This body of an outdoor sealant gun, 50,000 a year, carries the grip and guides an 8 mm push rod. From the rod axis at the nose face (x back, y up), an M14 × 1.5 screw enters 15 mm and holds a turning barrel, with an 11.8 mm spring behind it; two clutch plates, 20 mm wide from y 15 to −19, rest against x 49.3, the front one moving from 35.8 to a stop at 26.2; the trigger's 5.9 mm pivot pin is at (47, −28.5), between cheeks 17.5 mm apart, and its equally thick drive pin, which pushes the plates' tails forward, rests at (52.3, −17.2) against x 55.2. A 3.5 mm release plate with a 9.8 mm top slot rocks at (82, 18), its 7 mm spring (y −17) and a 13.5 mm sleeve on the rod bear at x 72, a 4 mm cross pin holds a soft grip cover, and a squeeze pulls nose and pivot apart with 3.75 kN.

Nose, plate window, rod guide, release lug and grip must stay in line under 3.75 kN, so they are one A380 die casting, parted in its middle plane. At this volume the die pays for itself.

The head is 15 mm thick round the window, because the thrust passes above and below that opening. Elsewhere, pockets leave a 4 mm web between ribs, which keeps the walls even and light. The window's lower front corner remains the most stressed spot.

The 8.2 mm rod bore is drilled after casting. It runs 22.7 mm through the rear boss, whose front face squares the plates. The nose is 22 mm across, which leaves 4 mm of metal round the M14 thread.

The release lug is T-shaped: its neck passes through the plate's slot and its head takes the load at y 18. Below that edge it falls away by 15°, so a worn plate still bears at the full lever. A post locates the release spring.

The part in FreeCAD (millimetres):

```python
"""Frame."""

import FreeCAD as App
import Part
from FreeCAD import Vector
from math import copysign, cos, radians, sin, tan

SCREW_D, SCREW_PITCH, SCREW_L = 14, 1.5, 15  # M14 x 1.5
GUIDE_D = 8.2
STROKE = 9.6
PIVOT, PIN_SPACING, PIN_LEAN = (47, -28.5), 12.5, 25
PIN_HOLE, PIN_D = 6, 5.9
PLATE_T = 3.5
SPACER_L = 6.5
DRIVE_PIN = (PIVOT[0] + PIN_SPACING * sin(radians(PIN_LEAN)), PIVOT[1] + PIN_SPACING * cos(radians(PIN_LEAN)))
REST_X = DRIVE_PIN[0] - PIN_D / 2  # the rear plate's back
OPEN_X = DRIVE_PIN[0] + PIN_D / 2  # the drive pin rests here on the frame
FRONT_PLATE_X = REST_X - 2 * PLATE_T - SPACER_L
STOP_X = FRONT_PLATE_X - STROKE  # the front plate's tail lands here, in line with the drive pin
TOP_Y = 21.5
WALL_X = 72
HEEL_Y = -159
RIM, RIM_HALF, RIM_END_Y = 4, 8, -26
HEAD_HALF, BLADE_HALF, HEEL_HALF, TAPER_Y, WEB_HALF = 7.5, 5.5, 4.2, -45, 2
NOSE_D, NOSE_L, NOSE_TAP_L = 22, STOP_X - 0.5, SCREW_L + 2.5
FLANGE_D, FLANGE_T, FLANGE_CONE = 42, 3, 5
GUIDE_BOSS_D, PIVOT_BOSS_D, PIVOT_BOSS_HALF = 14, 14, 8.3  # the pivot's boss is under the trigger
DRAFT, POCKET_DRAFT, POCKET_R = 2, 5, 0.6
WINDOW_X, WINDOW_TOP, WINDOW_BOTTOM, STOP_Y = 24, 15.5, -21.5, -12.5
GRIP_PIN = (55.5, -58)
GRIP_PIN_D = 4
BLADE = [(50, -56), (90.5, HEEL_Y, 7), (105, HEEL_Y, 3), (WALL_X, -55)]  # under the cover
FRAME = [(1, TOP_Y), (1, -19), (46, -46, 8), *BLADE, (WALL_X, TOP_Y - 6), (WALL_X - 6, TOP_Y)]  # the rim fills out the last corner
HEAD = [(0, TOP_Y + 1), (0, RIM_END_Y), (WALL_X + 1, RIM_END_Y), (WALL_X + 1, TOP_Y + 1)]  # thicker here, to carry the thrust round the window
WINDOW = [(WINDOW_X, WINDOW_TOP, 2.3), (WINDOW_X, STOP_Y, 1), (STOP_X, STOP_Y, 1), (STOP_X, WINDOW_BOTTOM, 2.5), (OPEN_X, WINDOW_BOTTOM, 4), (OPEN_X, WINDOW_TOP, 5)]
HANG_SLOT = [(84, -133.5, 3), (92, -155.5, 3), (98.5, -153, 3), (90.5, -131, 3)]
POCKET_X, POCKET_TOP = (6, WINDOW_X - 4, 60, WALL_X - 4.5), TOP_Y - 4.5
POCKETS = [
    [(POCKET_X[0], POCKET_TOP, 1.5), (POCKET_X[0], 7, 1.5), (POCKET_X[1], 7, 1.5), (POCKET_X[1], POCKET_TOP, 1.5)],
    [(POCKET_X[2], POCKET_TOP, 1.5), (POCKET_X[2], 5, 1.5), (POCKET_X[3], 5, 1.5), (POCKET_X[3], POCKET_TOP, 1.5)],
    [(POCKET_X[0], -7, 1.5), (POCKET_X[0], -18, 1.5), (47.5, -42.5, 8), (51.5, -53, 1.5), (60.5, -53, 3), (60.5, -62, 3), (57, -64, 1.5),
     (81.5, -126, 2), (90.5, -126, 2), (POCKET_X[3], -55, 20), (POCKET_X[3], -5, 1.5), (POCKET_X[2], -5, 1.5),
     (POCKET_X[2], RIM_END_Y, 6), (POCKET_X[1], RIM_END_Y, 6), (POCKET_X[1], -7, 1.5)]]
LUG_X, LUG_Y, LUG_FOOT, LUG_HEAD = 82, 18, 12, 5.5  # the plate rocks at LUG_Y
LUG_RELIEF = 15  # below that the lug falls away, clear even of a worn plate
LUG_NECK_HALF = 4.5
LUG_HEAD_HALF = 7.8
POST_Y = -17
POST_D = 5
POST_L = 4.5


def outline(corners):
    """A wire through corners (x, y) or (x, y, radius)."""
    runs = []
    before, after = corners[-1:] + corners[:-1], corners[1:] + corners[:1]
    for a, (x, y, *radius), b in zip(before, corners, after):
        corner = Vector(x, y, 0)
        if any(radius):
            r = radius[0]
            u = Vector(a[0] - x, a[1] - y, 0).normalize()
            v = Vector(b[0] - x, b[1] - y, 0).normalize()
            half_angle = u.getAngle(v) / 2
            reach = r / tan(half_angle)
            middle = (u + v).normalize() * (r / sin(half_angle) - r)
            runs.append([corner + u * reach, corner + middle, corner + v * reach])
        else:
            runs.append([corner])
    edges = []
    for run, following in zip(runs, runs[1:] + runs[:1]):
        if len(run) == 3:
            edges.append(Part.Arc(*run).toShape())
        edges.append(Part.LineSegment(run[-1], following[0]).toShape())
    return Part.Wire(edges)


def inset(corners, distance):
    """Counterclockwise corners, with every side moved inward by distance."""
    result = []
    before, after = corners[-1:] + corners[:-1], corners[1:] + corners[:1]
    for a, (x, y, *radius), b in zip(before, corners, after):
        u = Vector(x - a[0], y - a[1], 0).normalize()
        v = Vector(b[0] - x, b[1] - y, 0).normalize()
        move = Vector(0, 0, 1).cross(u + v) * (distance / (1 + u.dot(v)))
        turn = copysign(1, u.cross(v).z)  # -1 at an inside corner
        result.append((x + move.x, y + move.y, *[r - turn * distance for r in radius]))
    return result


def turned(profile):
    """A round body through corners (x, r) about x."""
    points = [Vector(x, r, 0) for x, r in profile]
    face = Part.Face(Part.makePolygon(points + points[:1]))
    return face.revolve(Vector(0, 0, 0), Vector(1, 0, 0), 360)


def mirrored(body):
    """The same body on the other side of the parting."""
    return body.mirror(Vector(0, 0, 0), Vector(0, 0, 1))


def drafted(corners, height, angle):
    """An outline, extruded up from z = 0; it narrows by a positive angle."""
    top = outline(inset(corners, height * tan(radians(angle))))
    return Part.makeLoft([outline(corners), top.translated(Vector(0, 0, height))], True, True)


def slab(corners, half, taper=None):
    """An outline, drafted both ways from the parting. taper: (y where it starts to thin, y of the end, half width there)."""
    body = drafted(corners, half, DRAFT)
    if taper:
        start, end, end_half = taper
        points = [Vector(0, start, half), Vector(0, end, end_half), Vector(0, end, half + 1), Vector(0, start, half + 1)]
        body = body.cut(Part.Face(Part.makePolygon(points + points[:1])).extrude(Vector(200, 0, 0)))
    return body.fuse(mirrored(body))


def pockets(outlines, depth=8):
    """What the die sinks into both sides, down to the web."""
    cores = []
    for corners in outlines:
        core = drafted(corners, depth, -POCKET_DRAFT)
        floor = min(core.Faces, key=lambda face: face.CenterOfMass.z)
        core = core.makeFillet(POCKET_R, floor.Edges)
        cores.append(core.translated(Vector(0, 0, WEB_HALF)))
        cores.append(mirrored(core).translated(Vector(0, 0, -WEB_HALF)))
    return cores


def window(corners, depth=9):
    """What both halves of the die cut right through."""
    body = drafted(corners, depth, -2 * DRAFT)
    return body.fuse(mirrored(body))


def make_frame_casting():
    """The frame without its holes."""
    lean = tan(radians(2 * DRAFT))
    nose, core, boss, guide = NOSE_D / 2, (SCREW_D - SCREW_PITCH) / 2, GUIDE_BOSS_D / 2, GUIDE_D / 2
    frame = (
        slab(FRAME, BLADE_HALF, taper=(TAPER_Y, HEEL_Y, HEEL_HALF))
        .fuse(slab(FRAME, HEAD_HALF).common(slab(HEAD, RIM_HALF)))
        .cut(window(WINDOW))
        .cut(window(HANG_SLOT))
        .cut(pockets(POCKETS))
        .fuse(slab([(1, TOP_Y), (1, TOP_Y - RIM), (WALL_X - RIM, TOP_Y - RIM, 2), (WALL_X - RIM, RIM_END_Y), (WALL_X, RIM_END_Y), (WALL_X, TOP_Y, 5)], RIM_HALF))
    )
    # nose, rod guide and spring post
    frame = (
        frame
        .fuse(turned([(0, 0), (0, FLANGE_D / 2), (FLANGE_T, FLANGE_D / 2), (FLANGE_CONE, nose), (NOSE_L - (nose - core) * lean, nose), (NOSE_L + core * lean, 0)]))
        .fuse(turned([(REST_X - guide * lean, 0), (REST_X + (boss - guide) * lean, boss), (WALL_X - 1, boss), (WALL_X - 1, 0)]))
        .fuse(turned([(0, 0), (0, POST_D / 2), (POST_L, POST_D / 2), (POST_L + 1, 0)]).translated(Vector(WALL_X - 1, POST_Y, 0)))
    )
    # T-lug for the release plate
    frame = (
        frame
        .fuse(slab([(WALL_X - 6, TOP_Y), (WALL_X - 6, TOP_Y - RIM), (WALL_X - 1, LUG_FOOT), (LUG_X + 2, LUG_FOOT), (LUG_X + 2, TOP_Y)], LUG_NECK_HALF))
        .fuse(slab([(LUG_X, TOP_Y), (LUG_X, LUG_Y), (LUG_X + (LUG_Y - LUG_FOOT) * tan(radians(LUG_RELIEF)), LUG_FOOT),
                    (LUG_X + LUG_HEAD, LUG_FOOT, 1.5), (LUG_X + LUG_HEAD, TOP_Y, 5)], LUG_HEAD_HALF))
    )
    pivot_r = PIVOT_BOSS_D / 2
    pivot_boss = Part.makeCone(pivot_r, pivot_r - PIVOT_BOSS_HALF * tan(radians(DRAFT)), PIVOT_BOSS_HALF, Vector(*PIVOT, 0))
    return frame.fuse(pivot_boss.fuse(mirrored(pivot_boss))).removeSplitter()


def bore(diameter, length):
    """A hole along x, from the front."""
    return Part.makeCylinder(diameter / 2, length, Vector(0, 0, 0), Vector(1, 0, 0))


def cross_hole(position, diameter):
    """A hole along z, right through."""
    half = PIVOT_BOSS_HALF + 1
    return Part.makeCylinder(diameter / 2, 2 * half, Vector(*position, -half))


result = (
    make_frame_casting()
    .cut(bore(SCREW_D, NOSE_TAP_L))
    .cut(bore(SCREW_D - SCREW_PITCH, NOSE_L + 1))
    .cut(bore(GUIDE_D, LUG_X))
    .cut(cross_hole(PIVOT, PIN_HOLE))
    .cut(cross_hole(GRIP_PIN, GRIP_PIN_D))
)
Part.show(result)
```
